This shelf carries a drone's two battery packs. Datum: the hub's centre, x to the right, y to the rear.

Four bracket feet with M3 threads hold it from above, at x ±43, y 20 and 62. One pack, 146 x 44 x 37 and 0.49 kg, hangs under it crosswise at y 68, in a 22 mm strap that wraps shelf and pack; a 4 mm soft pad between the two covers the heads of the rear bracket screws. Four posts with M3 threads, at x ±80, y 17 and 40, hang from it and carry the second pack with its tray, 0.6 kg.

The pack's socket sits at x 108, y 68. Its body is 10.4 x 21, with screws 31 apart in y. The plug goes in from below with about 40 N while the user steadies the socket. A servo fills x -16 to 25 as far back as y 22, at the shelf's own height, and its lead leaves at the right-hand end.

Landings reach four times the weight. 150 a year.

Everything here is a hole pattern in one plane, so I rout it from 2 mm G10, which also insulates round the battery socket.

At four times the weight the posts on a side pull 12 N, 28 outside the left window's inner edge: 0.33 N m on 45 mm of width, or 11 MPa.

The front edge has a notch 66 wide, back to y 33, which clears the servo by 8 or more and leaves room for its lead. The strap passes a slot ahead of the pack and an open notch in the rear edge, so it lies close to the pack on both sides.

Only the right side needs to reach the socket, so a wing 50 wide runs out to x 120 there and the left stops at 87. The wing is the weak spot: 40 N at 46 beyond its slot, if only the 24 mm beside that slot in line with the wing carried it, would give 115 MPa. G10 bears about 300 MPa in bending, so the wing holds even unaided. It relies on the user's hand for stiffness only: at 18 GPa, a strip 50 wide, held at the bracket 65 from the socket, would give by 6 mm under 40 N. A window on the left and a slot on the right save weight.

The model, in FreeCAD:

```python
"""Battery deck."""

import FreeCAD as App
import Part
from FreeCAD import Vector

SIDES = (-1, 1)
SHEET = 2
M3_CLEAR = 3.2
CUTTER_RELIEF = 1.2
WINDOW_CORNER = 5
RAIL_X = 43
DECK_BRACKET_Y = (20, 62)
PACK = (146, 44, 37)
STRAP_W = 22
POST_X = 80
POST_Y = (17, 40)
PACK_Y = (34, 68)
SHELF_X, SHELF_W, DECK_X, DECK_FRONT, DECK_NOTCH = 120, 52, 87, 11, 33
DECK_WINDOWS = [(-66, 28, 38)]
SOCKET_X = 108
SOCKET = (10.4, 21, 20)
SOCKET_PITCH = 31


def rounded(points, radius):
    corners = [Vector(x, y, 0) for x, y in points]
    plate = Part.Face(Part.makePolygon(corners + corners[:1])).extrude(Vector(0, 0, SHEET))
    return plate.makeFillet(radius, [e for e in plate.Edges if e.BoundBox.ZLength > SHEET / 2])


def window(x, y, length, width, radius):
    dx, dy = length / 2, width / 2
    return rounded([(x - dx, y - dy), (x + dx, y - dy), (x + dx, y + dy), (x - dx, y + dy)], radius)


def hole(x, y):
    return Part.makeCylinder(M3_CLEAR / 2, SHEET, Vector(x, y, 0))


def slot(x, y, length, width):
    """A slot with round ends, its length along y."""
    r = width / 2
    low, high = y - length / 2 + r, y + length / 2 - r
    a, b = Vector(x + r, low, 0), Vector(x + r, high, 0)
    c, d = Vector(x - r, high, 0), Vector(x - r, low, 0)
    outline = [
        Part.LineSegment(a, b),
        Part.Arc(b, Vector(x, high + r, 0), c),
        Part.LineSegment(c, d),
        Part.Arc(d, Vector(x, low - r, 0), a),
    ]
    return Part.Face(Part.Wire([g.toShape() for g in outline])).extrude(Vector(0, 0, SHEET))


def shelf_openings(y, windows):
    """What a battery shelf has round its pack: strap slots, the socket's window and holes, post holes, and lightening slots and windows."""
    openings = [window(0, y + side * (PACK[1] / 2 + 4), STRAP_W + 4, 8, 1.5) for side in SIDES]
    openings.append(window(SOCKET_X, y, SOCKET[0] + 1, SOCKET[1] + 1, CUTTER_RELIEF))
    openings += [hole(SOCKET_X, y + side * SOCKET_PITCH / 2) for side in SIDES]
    openings += [hole(side * POST_X, at) for side in SIDES for at in POST_Y]
    openings += [slot(side * 62, y, 26, 14) for side in SIDES]
    openings += [window(x, y, length, width, WINDOW_CORNER) for x, length, width in windows]
    return openings


back, notch = PACK_Y[1] + SHELF_W / 2, DECK_NOTCH
deck = rounded([(-DECK_X, DECK_FRONT), (-notch, DECK_FRONT), (-notch, notch), (notch, notch), (notch, DECK_FRONT), (DECK_X, DECK_FRONT),
                (DECK_X, back - SHELF_W + 2), (SHELF_X, back - SHELF_W + 2), (SHELF_X, back), (-DECK_X, back)], 5)
deck = deck.cut(shelf_openings(PACK_Y[1], DECK_WINDOWS))
deck = deck.cut([hole(side * RAIL_X, y) for side in SIDES for y in DECK_BRACKET_Y])

result = deck
Part.show(result)
```
